A white roof shell sits on a delivery robot's cabinet. Between them goes a rim in a contrasting colour. Datum: the rim's lower edge; x toward the doors from the middle, in mm.

- The cabinet below is 470 x 750 in plan, with corners of radius 45. The rim continues its outline.
- The roof, about 425 x 670, is bonded on top. Its underside at the edge is 9 above the datum on the door side and up to 48 on the other three sides.
- Two screw blocks, 10 x 30, are bonded inside at x 222, y ±150, with their tops at 6.6. They hold the roof down.
- Electronics fill the middle, which must stay open.
- It carries the roof's weight when the roof is lifted off for service.
- 100 a year; no tool over 5,000 euros.

I form the rim as a closed lid in coloured ABS sheet, then let the router cut out its middle. The sheet is thus held all round while it is formed, and one cheap mould does the job.

The cut leaves a flange that reaches 16 mm in from the roof's outline. It gives the roof a broad seat for adhesive, and on the door side the screw blocks bond to its underside: 9 mm less the 2.5 mm wall is about their 6.6 mm.

The walls start on the cabinet's outline and lean in more and more toward the top. They lean by at least 14 degrees, so the lid comes off its mould easily. The upper edge is rounded to 5.5 mm. Toward the doors the rim falls to a strip only 9 mm high, which lets the roof slope down there.

The model, in CadQuery:

```python
"""Roof rim. Heights are measured from the floor: the rim's lower edge lies at z = 1183.5."""

import math
import cadquery as cq

SIDES = (1, -1)
HALF_W, HALF_L, CORNER = 235, 375, 45  # cabinet in plan
CAB_Z1 = 1183
RIM_Z0, RIM_T, RIM_EDGE, RIM_FLANGE = CAB_Z1 + 0.5, 2.5, 5.5, 16
ROOF_Z = 1234
ROOF_T = 2.35
HUMP = 29
SCREEN_TILT = 24
SCREEN_FOOT = (192, 1205)
EAVE_Z = 1195  # the roof's edge over the doors


def ease(value, start, end):
    t = min(max((value - start) / (end - start), 0), 1)
    return t * t * (3 - 2 * t)


def lower_of(a, b, blend):
    """The lower of two surfaces, blended where they cross."""
    return min(a, b) - max(blend - abs(a - b), 0) ** 2 / (4 * blend)


def roof_height(x, y):
    """The roof's outer face: a flat top, a hump for a touchscreen, and a slope down to the eave, which fades out toward the roof's two ends."""
    top = ROOF_Z + HUMP * ease(x, -130, 50) * (1 - ease(abs(y), 105, 255))
    slope = SCREEN_FOOT[1] + (SCREEN_FOOT[0] - x) * math.tan(math.radians(SCREEN_TILT))
    side = lower_of(top, -lower_of(-slope, -EAVE_Z, 6), 9)
    return side + (top - side) * 0.9 * ease(abs(y), 215, 365)


def under_roof(drop):
    """All that lies more than drop below the roof's outer face."""
    xs, foot = range(-252, 253, 14), RIM_Z0 - 30
    sections = []
    for y in range(-400, 401, 25):
        steep = [math.hypot(1, roof_height(x + 0.5, y) - roof_height(x - 0.5, y), roof_height(x, y + 0.5) - roof_height(x, y - 0.5)) for x in xs]
        row = [(x, roof_height(x, y) - drop * s) for x, s in zip(xs, steep)]
        section = (
            cq.Workplane("XZ", origin=(0, y, 0))
            .spline(row, parameters=[float(x) for x in xs])
            .lineTo(xs[-1], foot)
            .lineTo(xs[0], foot)
            .close()
        )
        sections.append(section.val())
    return cq.Workplane(obj=cq.Solid.makeLoft(sections))


def rim_lean(z):
    """How far the rim's outer face stands in from the cabinet's at height z."""
    rise = z - RIM_Z0
    return 0.25 * rise + 0.012 * rise * rise


def rim_body(wall=0, past=0):
    sections = []
    for z in (RIM_Z0 - past, 1196, 1209, 1221, ROOF_Z - wall):
        inset = rim_lean(z) + wall * math.hypot(1, rim_lean(z + 0.5) - rim_lean(z - 0.5))
        outline = cq.Workplane("XY", origin=(0, 0, z)).rect(2 * (HALF_W - inset), 2 * (HALF_L - inset)).val()
        sections.append(outline.fillet2D(CORNER - inset + rim_lean(z) / 2, outline.Vertices()))
    body = cq.Workplane(obj=cq.Solid.makeLoft(sections)).intersect(under_roof(ROOF_T + ROOF_BOND + wall))
    roof_face = max(body.faces("%BSPLINE").vals(), key=lambda f: f.Area())
    return body.newObject(roof_face.outerWire().Edges()).fillet(RIM_EDGE - wall)


ROOF_BOND = 0.2  # adhesive between roof and rim


def roof_outline(inset):
    """The line on which the roof meets the rim, seen from above, less inset."""
    cx, cy = HALF_W - CORNER, HALF_L - CORNER
    turns = [math.radians(a) for a in (0, 22.5, 45, 67.5, 90)]
    stations = [(cx, y, 0) for y in (0, 70, 140, 190, 220, 245, 270, 295, 318)] + [(cx, cy, a) for a in turns] + [(x, cy, math.pi / 2) for x in (172, 140, 80)]
    quarters = {}
    for s in SIDES:
        quarters[s] = []
        for x, y, a in stations:
            lean = 0
            for _ in range(12):
                r = CORNER - lean / 2
                centre = (x * (1 - lean / 2 / cx), y * (1 - lean / 2 / cy))
                lean = (lean + rim_lean(roof_height(s * (centre[0] + r * math.cos(a)), centre[1] + r * math.sin(a)) - ROOF_T - ROOF_BOND / 4)) / 2
            quarters[s].append((s * (centre[0] + (r - inset) * math.cos(a)), centre[1] + (r - inset) * math.sin(a)))
    rear = quarters[1] + quarters[-1][::-1]
    outline = rear + [(x, -y) for x, y in rear[-2:0:-1]]
    return cq.Workplane("XY", origin=(0, 0, RIM_Z0 - 1)).spline(outline, periodic=True, makeWire=True)


rim = (
    rim_body()
    .cut(rim_body(RIM_T, 1))
    .cut(roof_outline(RIM_FLANGE).extrude(100))
)

result = rim
```
